A CF40 port has to meet bolt holes at any angle. Its knife edge is on a separate insert welded to the tube; you design the part that the bolts pull on. It must turn freely round the insert and slide back along the tube.

Depths count from the sealing face. The insert is 48.2 mm across and its back lies 7.6 mm deep, with a 0.5 mm chamfer at its rim. Behind it the tube is 38.1 mm across. The standard asks for 69.9 mm outside diameter, 12.7 mm thickness, six 6.7 mm holes on 58.7 mm, and a 48.3 mm recess that centres the gasket. Helium must reach the gasket's rim.

Six M6 bolts pull with 6.5 kN each, and bakes reach 400 °C. Each pump has three such ports, which makes 900 a year.

The ring hooks behind the insert. Its 48.3 mm recess is 7.6 mm deep, so the insert's back rests on the step when the ring's face is level with the port. The bore behind is 39 mm and leaves 0.45 mm round the tube for turning and sliding.

The step is what remains of the standard thickness, 5.1 mm. The bolts' 39 kN shear it at 39,000 / (π × 48.3 × 5.1) = 50 MPa. They press on the insert with about 70 MPa, over the 555 mm² inside its chamfer. 304L carries both.

The ring is turned, then drilled and grooved on the mill. Two radial grooves in the face, 1.5 mm wide and 1.2 mm deep, lead helium to the gasket between the bolt holes. Both ends of the holes are lightly countersunk.

The part in CadQuery (millimetres):

```python
"""Flange ring."""

import cadquery as cq

CF_D = 69.9
CF_T = 12.7
CF_EDGE = 0.8
CF_HOLES, CF_HOLE, CF_CIRCLE, HOLE_EDGE = 6, 6.7, 58.7, 0.3
RECESS_D = 48.3
LEAK_W, LEAK_DEPTH = 1.5, 1.2
INSERT_DEPTH = 7.6
RING_BORE = 39


def flange():
    """A CF40 flange round a stepped bore; the recess centres the gasket, the grooves let helium in."""
    disc = (
        cq.Workplane("XY")
        .circle(CF_D / 2)
        .extrude(-CF_T)
        .edges("%CIRCLE")
        .chamfer(CF_EDGE)
        .faces(">Z")
        .workplane(origin=(0, 0, 0))
        .cboreHole(RING_BORE, RECESS_D, INSERT_DEPTH)
    )
    for side in (">Z", "<Z"):
        disc = (
            disc.faces(side)
            .workplane(origin=(0, 0, 0))
            .polarArray(CF_CIRCLE / 2, 180 / CF_HOLES, 360, CF_HOLES)
            .cskHole(CF_HOLE, CF_HOLE + 2 * HOLE_EDGE, 90)
        )
    return (
        disc.faces(">Z")
        .workplane(origin=(0, 0, 0))
        .rect(CF_D + LEAK_W, LEAK_W)
        .cutBlind(-LEAK_DEPTH)
    )


result = flange()
```
